- Function: a fixed pivot pin on which a small underwater camera head tilts. It also holds the hub of a slipping clutch still, so that the motor in the head can turn the head round it.
- Datum: the head's centre; distances run outward along the tilt axis.
- Fork cheek: inner face at 15.6 mm, with a blind 5 mm bore 5.4 mm deep, open on one side to a 3 mm slot. The pin is fixed here and must not turn.
- Head: side face at 15 mm, a bush of 5.1 mm bore from 12.4 to 15 mm, and an O-ring 5 × 1 mm from 11.1 to 12.4 mm. The pin enters through both from outside.
- Clutch hub: hexagon socket, 2.5 mm across flats, open at 10.3 mm. A magnet closes it at 6.6 mm.
- Torque: up to 0.15 N m.
- Water at 0.3 MPa.
- 60 a year.

One stepped pin does three jobs, so each length gets its own diameter. It is turned from stainless steel 316, because the O-ring and the bush run on it in water.

- **Fork end:** 5.02 mm across and 4.4 mm long, knurled and pressed into the 5 mm bore. At 0.15 N m the knurl holds 60 N round its edge.
- **Collar:** 7 mm across, from the cheek to 15.08 mm. It sets the depth of the press fit and leaves the head 0.08 mm of side play on this side.
- **Journal:** 5 mm across. A 30° cone from 4 mm leads it through the O-ring without cutting it.
- **Hexagon:** 2.46 mm across flats and 3.3 mm long. It ends at 7 mm, 0.4 mm short of the magnet, and its tip is tapered to find the socket. Taken as a 2.46 mm round bar, it sees 51 MPa in torsion.

The part in CadQuery (millimetres):

```python
"""Drive trunnion. Stands in the fork by its knurled end; its hexagon holds the hub of the tilt clutch."""

import math
import cadquery as cq

RAMP_ANGLE = 30
HEAD_W = 30
CHEEK_IN = 15.6
TRUNNION_D = 5
TRUNNION_RAMP_D = 4
CLUTCH_TIP = 5.6
CLUTCH_BACK = 10.3
CLUTCH_HEX = 2.5
TILT_MAGNET = (3, 1)
EDGE = 0.3


def ramp(small, large):
    """The length of the cone at a shaft's end that leads a seal onto it."""
    return (large - small) / 2 / math.tan(math.radians(RAMP_ANGLE))


TRUNNION_COLLAR = HEAD_W / 2 + 0.08
TRUNNION_TIP = CLUTCH_TIP + TILT_MAGNET[1] + 0.4


def drive_trunnion_blank():
    edge = 0.2
    collar_r = 7 / 2
    knurl_r = (TRUNNION_D + 0.02) / 2
    end = CHEEK_IN + 4.4
    return (
        cq.Workplane("XZ")
        .polyline([
            (0, TRUNNION_TIP),
            ((CLUTCH_HEX - EDGE) / 2, TRUNNION_TIP),
            (3 / 2, TRUNNION_TIP + ramp(CLUTCH_HEX - EDGE, 3)),
            (3 / 2, CLUTCH_BACK),
            (TRUNNION_RAMP_D / 2, CLUTCH_BACK),
            (TRUNNION_D / 2, CLUTCH_BACK + ramp(TRUNNION_RAMP_D, TRUNNION_D)),
            (TRUNNION_D / 2, TRUNNION_COLLAR),
            (collar_r - edge, TRUNNION_COLLAR),
            (collar_r, TRUNNION_COLLAR + edge),
            (collar_r, CHEEK_IN - edge),
            (collar_r - edge, CHEEK_IN),
            (knurl_r, CHEEK_IN),
            (knurl_r, end - edge),
            (knurl_r - edge, end),
            (0, end),
        ])
        .close()
        .revolve(360, (0, 0, 0), (0, 1, 0))
    )


hex_corner_r = (CLUTCH_HEX / 2 - 0.02) / math.cos(math.radians(30))
hex_corners = [
    (hex_corner_r * math.cos(math.radians(a)), hex_corner_r * math.sin(math.radians(a)))
    for a in range(0, 360, 60)
]

around_hexagon = (
    cq.Workplane("XY", origin=(0, 0, TRUNNION_TIP))
    .circle(TRUNNION_D)
    .polyline(hex_corners)
    .close()
    .extrude(CLUTCH_BACK - TRUNNION_TIP)
)

result = drive_trunnion_blank().cut(around_hexagon)
```
